- Takes up the end play between a steering joint's trunnion and the closed cup over it.
- Datum: the bottom of the straight part of a hole in the trunnion's end. The hole is 4.5 mm H10 and 6.5 mm deep, with a 140 degree point below.
- The cup's floor is 7.97 mm above the datum, concave, with a radius of 15.7 mm; hardened steel, greased.
- The cup is pressed on until the pin bears 400 N, then fixed there. About 0.04 mm of squeeze should give this force.
- The cup rocks 30 degrees each way on the pin. The worst load is 860 N.
- The pin must not fall out while the joint is put together.
- -40 to 100 °C; 800,000 a year.

The pin has to be both a bearing and a stiff spring. Steel would turn a few hundredths of a millimetre into far too much force, so it is injection moulded in PA6-GF30.

- **Spring:** a 4.3 mm shank stands on the hole's pointed floor, its tip 8.0 mm above the datum. With a modulus of about 6 GPa, 14.5 mm² × 6000 / 8 = 10.9 kN/mm, or some 0.4 kN at 0.04 mm. Loss of preload through creep is to be tested.
- **Ribs:** three lengthwise ribs on the shank, each 0.3 mm wide and 2 mm long, 4.6 mm across, grip the hole's mouth by 0.1 mm. Between and below them the shank is free in the hole. A full collar of this size would grip too hard: at 100 MPa, about where the plastic yields, its 28 mm² would hold 28 × 100 × 0.2 = some 570 N by friction, more than the 400 N preload. The short head above it would then do the springing, far more stiffly than the sum above. The ribs' 1.8 mm² hold some 40 N, enough to keep the pin in, and leave the load to the shank.
- **Tip:** crowned by 0.15 mm, a radius of 14 mm, close to the floor's curve, so that the load spreads. At 860 N the mean pressure is 65 MPa.
- **Gate:** at the side of the head, off the rubbing face.

CAD program (FreeCAD, mm):

```python
"""Thrust pin. Its ribs are pressed into the trunnion; the long shank stands on the hole's floor, and is the spring that takes up the end play."""

import FreeCAD as App
import Part
from FreeCAD import Vector
from math import cos, radians, sin, sqrt, tan

BORE_D = 16
CUP_SPAN, CUP_GRIP, CUP_WALL = 39.8, 0.03, 1.07
CUP_CORNER, RING_W, DIP_R, RING_SLOPE, DOME_SLOPE = 0.8, 0.3, 0.4, 60, 20
TRUNNION_END = 17.8
PIN_D, PIN_DEPTH, PIN_POINT, PIN_PLAY, PIN_GRIP, PIN_LEAD = 4.5, 6.5, 140, 0.2, 0.1, 0.5
RIBS, RIB_W, RIB_L = 3, 0.3, 2  # a full collar would carry the load past the shank
PIN_CROWN = 0.15  # nearly the curve of the cup's floor, so that the whole tip bears
PIN_PRELOAD = 0.04  # each pair of cups is pressed in until the pins bear 400 N, and staked there
CUP_D, CUP_TOP = BORE_D + CUP_GRIP, CUP_SPAN / 2
PIN_FLOOR = TRUNNION_END - PIN_DEPTH


def slope(angle):
    return tan(radians(angle))


def cup_crown(inset):
    """Height of the dome's crown on the drawn cup's outer face, or on a face that is inset from it."""
    ring, dome = radians(RING_SLOPE), radians(DOME_SLOPE)
    dip_x = CUP_D / 2 - CUP_CORNER - RING_W - (CUP_CORNER + DIP_R) * sin(ring) - DIP_R * sin(dome)
    dip_z = CUP_TOP - CUP_CORNER + (CUP_CORNER + DIP_R) * cos(ring) - DIP_R * cos(dome)
    return dip_z + dip_x * slope(DOME_SLOPE / 2) - inset


tip = cup_crown(CUP_WALL) + PIN_PRELOAD - PIN_FLOOR
crest, shank, foot = (PIN_D + PIN_GRIP) / 2, (PIN_D - PIN_PLAY) / 2, PIN_D / 2 - PIN_PLAY
cone, ribs_at, rim = slope(90 - PIN_POINT / 2), PIN_DEPTH - RIB_L, Vector(foot, 0, tip - PIN_CROWN)
crown_r = (foot**2 + PIN_CROWN**2) / (2 * PIN_CROWN)
crown_mid = Vector(foot / 2, 0, tip - crown_r + sqrt(crown_r**2 - (foot / 2) ** 2))

outline = Part.makePolygon([
    Vector(0, 0, tip),
    Vector(0, 0, -PIN_D / 2 * cone),
    Vector(foot, 0, -PIN_PLAY * cone),
    Vector(shank, 0, ribs_at - PIN_LEAD),
    Vector(shank, 0, PIN_DEPTH),
    rim,
])
crown = Part.Arc(rim, crown_mid, Vector(0, 0, tip)).toShape()
pin = Part.Face(Part.Wire(outline.Edges + [crown])).revolve(Vector(0, 0, 0), Vector(0, 0, 1), 360)

# starts inside the shank, with a lead-in below
rib = Part.Face(Part.makePolygon([
    Vector(0, -RIB_W / 2, ribs_at - PIN_LEAD),
    Vector(foot, -RIB_W / 2, ribs_at - PIN_LEAD),
    Vector(crest, -RIB_W / 2, ribs_at),
    Vector(crest, -RIB_W / 2, PIN_DEPTH),
    Vector(0, -RIB_W / 2, PIN_DEPTH),
    Vector(0, -RIB_W / 2, ribs_at - PIN_LEAD),
])).extrude(Vector(0, RIB_W, 0))
for k in range(RIBS):
    pin = pin.fuse(rib.rotated(Vector(0, 0, 0), Vector(0, 0, 1), 360 * (k + 0.5) / RIBS))

result = pin.removeSplitter()
Part.show(result)
```
